The cap closes the hub of a turning track idler and keeps mud and water away from its bearings and end bolt. It seats on the floor of a dish in the idler's face, 104 mm across and 7 mm deep, around a bore of 62 mm that is 6 mm deep. Measured from the dish's floor, the bolt's head ends 1.6 mm below it, on a 32 mm washer, and the track's outer edge lies 17 mm above it; the cap should stay inside that edge. It meets stones, mud and a pressure washer, turns with the idler and must come off for service without a special tool. The yearly number is 200.

Nothing loads the cap except knocks and water, so it can hold by a press fit. I turn it from 6061-T6 and anodise it. A knurled spigot of 62.09 mm, 5 mm long, presses into the 62 mm bore until the 72 mm rim seats on the dish's floor. The press fit alone doesn't seal this joint: the knurl's grooves let water past, and a rim that sits metal on metal doesn't stop a pressure washer. So a thin, unbroken bead of silicone sealant goes under the rim each time the cap is pressed in. It is a neutral-cure one, which gives off no acid to rust the bearings and the bolt.

The inside is hollow at 56 mm, which leaves a 3 mm spigot wall and clears the washer and bolt head. The cap is 16 mm high and so stays 1 mm inside the track's edge. Its crown is 3 mm thick, and 2.2 mm in the shallow sunk middle, 50 mm across.

A 1 mm chamfer under the rim lets a screwdriver in to prise it off. Sealant that squeezes out is wiped from the chamfer, and the old bead is scraped off before the cap goes back. Spigot and hollow are turned from the bar first, then the crown.

The model, in CadQuery:

```python
"""Idler cap. It is pressed in on a bead of neutral-cure silicone under its rim, which isn't drawn."""

import cadquery as cq

PRESS_FIT = 0.09  # goes on a cap's spigot, which is knurled
LEAD_IN = 0.8
PAIR_OUT = 55
DISH_DEEP = 7
CAP_GRIP, CAP_SKIN, CAP_PRY = 5, 3, 1  # a cap's spigot, its wall, and the chamfer under its rim for a screwdriver
CAP_EYE, CAP_EYE_DEEP = 0.7, 0.8  # the sunk middle: its width as a share of the cap's diameter, and its depth in mm
IDLER_CAP, IDLER_CAP_OUT = 72, 64
IDLER_CAP_SEAT = 62

d = IDLER_CAP
seat = IDLER_CAP_SEAT
high = IDLER_CAP_OUT - PAIR_OUT + DISH_DEEP

spigot = (
    cq.Workplane("XY")
    .circle((seat + PRESS_FIT) / 2)
    .extrude(-CAP_GRIP)
    .faces("<Z")
    .edges()
    .chamfer(LEAD_IN)
)

cover = (
    cq.Workplane("XY")
    .circle(d / 2)
    .extrude(high)
    .faces(">Z")
    .edges()
    .chamfer(1.5)
    .faces("<Z")
    .edges()
    .chamfer(CAP_PRY)
    .union(spigot)
    .faces("<Z")
    .workplane(origin=(0, 0, 0))
    .hole(seat - 2 * CAP_SKIN, CAP_GRIP + high - CAP_SKIN)
    .faces(">Z")
    .workplane(origin=(0, 0, 0))
    .hole(round(CAP_EYE * d), CAP_EYE_DEEP)
)

result = cover
```
